Two toothed belts in a robot's wrist drive meet on an intermediate shaft. It stands upright, held only at its lower end. Measure upward from the underside of its lower bearing.

- 0 to 18 mm: a matched pair of angular contact bearings, 10 mm bore. Below them is a free space 25 mm wide and 3 mm deep.
- 18 to 43 mm: the small pulley with its spacer collar, 10 mm bore. Its belt pulls 314 N at height 33.5 mm.
- 43 to 64 mm: the large pulley with its hub, 10 mm bore. Its belt pulls 84 N at 48.5 mm.

Both pulleys have keyways for a 3 × 3 mm key and pass 4 N m between them. The whole stack must be clamped together from above, so that the bearings get their preload. 600 a year.

Everything on the shaft has a 10 mm bore, so one plain diameter carries it all: 9.99 mm, 63.5 mm long. At the bottom a head 15 mm wide and 2 mm thick stops the bearings and fits into the free space.

The shaft ends 0.5 mm below the large pulley's hub. A screw in its M5 end thread can then press a washer on the hub and clamp pulleys and bearings against the head.

One key seat, 28 mm long and 1.8 mm deep, runs from 29 to 57 mm. A single key thus reaches 14 mm into each pulley and keeps them in step.

Bending is greatest at the upper bearing's face. If both belts pulled the same way, 314 × 15.5 + 84 × 30.5 = 7,430 N mm would give 76 MPa. Pretension may double that, which C45 still bears. The shaft is turned against the tailstock, and the key seat is milled.

The model, in build123d:

```python
"""Idler shaft, head down.

Z = 0 is the head's underside, 2 mm below the underside of the lower bearing.
BED_Z, UPPER_Z and KEY_Z count from the underside of the robot's arm, 13 mm below that of the bearing.
"""

from typing import NamedTuple
from build123d import *

class Holes(NamedTuple):
    """Like holes: their mouths, the way in, and the diameter and depth of bore or thread."""
    at: list
    way: tuple
    d: float
    depth: float
    kind: str = "drill"  # drill, ream or tap
    through: bool = True


UP = (0, 0, 1)
DOWN = (0, 0, -1)
AFT = (1, 0, 0)
ON = (Align.CENTER, Align.CENTER, Align.MIN)
PITCH = {3: 0.5, 4: 0.7, 5: 0.8, 6: 1, 8: 1.25, 12: 1.75}  # ISO 261 coarse
LEAD_IN = 0.5
BED_Z = 10
UPPER_Z = 56
UPPER_FACE = 11
HUB_H = 10
JOURNAL = 10
ABUT_D = 15
LAND_H = 3
KEY_Z = 42
KEY_L = 28
KEY_W = 3
KEY_SUNK = 1.8
IDLER_SHAFT_L = UPPER_Z + UPPER_FACE + HUB_H - 0.5 - BED_Z - LAND_H


def drill(*sets):
    """Cuts holes into the part being built. A blind thread is drilled three pitches deeper, a blind reamed hole 1 mm."""
    for holes in sets:
        with Locations(*[Plane(p, z_dir=holes.way).offset(-1) for p in holes.at]):
            Cylinder(holes.d / 2, holes.depth + 1, align=ON, mode=Mode.SUBTRACT)
            if holes.kind == "tap" and not holes.through:
                Cylinder((holes.d - PITCH[holes.d]) / 2, holes.depth + 1 + 3 * PITCH[holes.d], align=ON, mode=Mode.SUBTRACT)
            elif holes.kind == "ream" and not holes.through:
                Cylinder(holes.d / 2 - 0.1, holes.depth + 2, align=ON, mode=Mode.SUBTRACT)


def stepped(steps, inside=False):
    """(radius, z) along steps of (diameter, length) from z = 0, every outward corner with a lead-in."""
    way, points, z = -1 if inside else 1, [], 0
    for k, (d, length) in enumerate(steps):
        r, proud = d / 2, [not 0 <= n < len(steps) or way * (d - steps[n][0]) > 2 * LEAD_IN for n in (k - 1, k + 1)]
        points += [(r - way * LEAD_IN, z), (r, z + LEAD_IN)] if proud[0] else [(r, z)]
        z += length
        points += [(r, z - LEAD_IN), (r - way * LEAD_IN, z)] if proud[1] else [(r, z)]
    return points


def half_section(points):
    with BuildSketch(Plane.XZ) as section:
        Polygon(*points, align=None)
    return section.sketch


def turned(outside, inside):
    core = stepped(inside, True) if inside else [(0, 0), (0, sum(length for _, length in outside))]
    return half_section(stepped(outside) + core[::-1])


IDLER_SHAFT_STEPS = [(ABUT_D, 2), (JOURNAL - 0.01, IDLER_SHAFT_L)], []
IDLER_TAP = Holes([(0, 0, IDLER_SHAFT_L + 2)], DOWN, 5, 10, "tap", False)
KEY_PLANE = Plane((JOURNAL / 2 - KEY_SUNK, 0, KEY_Z + KEY_L / 2 - BED_Z - LAND_H + 2), x_dir=UP, z_dir=AFT)

with BuildPart() as shaft:
    revolve(turned(*IDLER_SHAFT_STEPS), Axis.Z)
    with BuildSketch(KEY_PLANE):
        SlotOverall(KEY_L, KEY_W)
    extrude(amount=KEY_W, mode=Mode.SUBTRACT)
    drill(IDLER_TAP)

result = shaft.part
```
